Air enters a laboratory platform through its housing wall, and leaves it through a second fitting of the same kind. Design that fitting.
- Wall: 2 mm painted steel with a 6.4 mm round hole, reachable from both sides during assembly. The hole's centre lies 9.5 mm above the floor inside.
- Outside: the user pushes on a 6 x 4 mm polyurethane tube by hand.
- Inside: a 4 x 2.5 mm polyurethane hose is pushed on.
- It may stand out from the wall by 25 mm at most.
- Clean dry air or nitrogen, 0.7 MPa at most; about 1.2 normal litres a minute while the platform fills.
- The user wipes it with alcohol, and it must not turn when a tube is pulled off.
- 600 a year.

Two hose ends and a wall fixing in line make a turned part. C360 brass cuts cleanly from 10 mm hexagon bar, and the bar's own flats stay as a collar, 3 mm thick, that bears on the wall and takes a spanner. Nickel plating keeps the outside bright when it is wiped.

The outer barb is 5 mm across behind a slim tip, so it stretches the 4 mm tube by 1 mm. The whole outer end is 16 mm long.

Behind the collar an M6 shank passes the 6.4 mm hole. It is 9 mm long, enough for the 2 mm wall and a 5.2 mm nut, which clamps the fitting against turning. An undercut at the collar lets the thread run out. The inner barb is 3.4 mm across for the 2.5 mm hose.

The bore is 2.2 mm in the outer end. It narrows to 1.5 mm through the shank, because the inner barb's tip is only 2.3 mm across and needs its 0.4 mm wall.

The model, in build123d:

```python
"""Port nipple."""

from build123d import *

DUCT_D = 1.5
BARB_L = 7


def barb(z):
    """Outline of a barb for 4 x 2.5 polyurethane tube, rising from z."""
    return [(1.4, z), (1.4, z + 4), (1.7, z + 4), (1.15, z + BARB_L)]


NIPPLE_HEX, NIPPLE_L, NIPPLE_SHANK, NIPPLE_BORE = 10, 16, 9, 2.2
NIPPLE_OUT = [(1.75, -NIPPLE_L), (2.5, -13), (2, -13), (2, -10), (3, -10), (3, -7.5), (3.75, -7.5), (4.25, -7),
              (4.25, -3), (5, -3), (5.8, -2.5)]  # barb for 6 x 4 tube
NIPPLE_IN = [(5.8, 0), (2.3, 0), (2.3, 1.5), (3, 1.5), (3, NIPPLE_SHANK - 0.7), (2.3, NIPPLE_SHANK), *barb(NIPPLE_SHANK)]  # M6
DOWN = (Align.CENTER, Align.CENTER, Align.MAX)


def half_section(outline):
    with BuildSketch(Plane.XZ) as s:
        Polygon((0, outline[0][1]), *outline, (0, outline[-1][1]), align=None)
    return s.sketch


def hexagon(across_flats):
    with BuildSketch() as s:
        RegularPolygon(across_flats / 2, 6, major_radius=False)
    return s.sketch


def hexagon_bar(across_flats):
    extrude(hexagon(across_flats), 50, both=True, mode=Mode.INTERSECT)


with BuildPart() as p:
    revolve(half_section(NIPPLE_OUT + NIPPLE_IN))
    hexagon_bar(NIPPLE_HEX)
    Cylinder(NIPPLE_BORE / 2, NIPPLE_L, align=DOWN, mode=Mode.SUBTRACT)
    Hole(DUCT_D / 2)

result = p.part
```
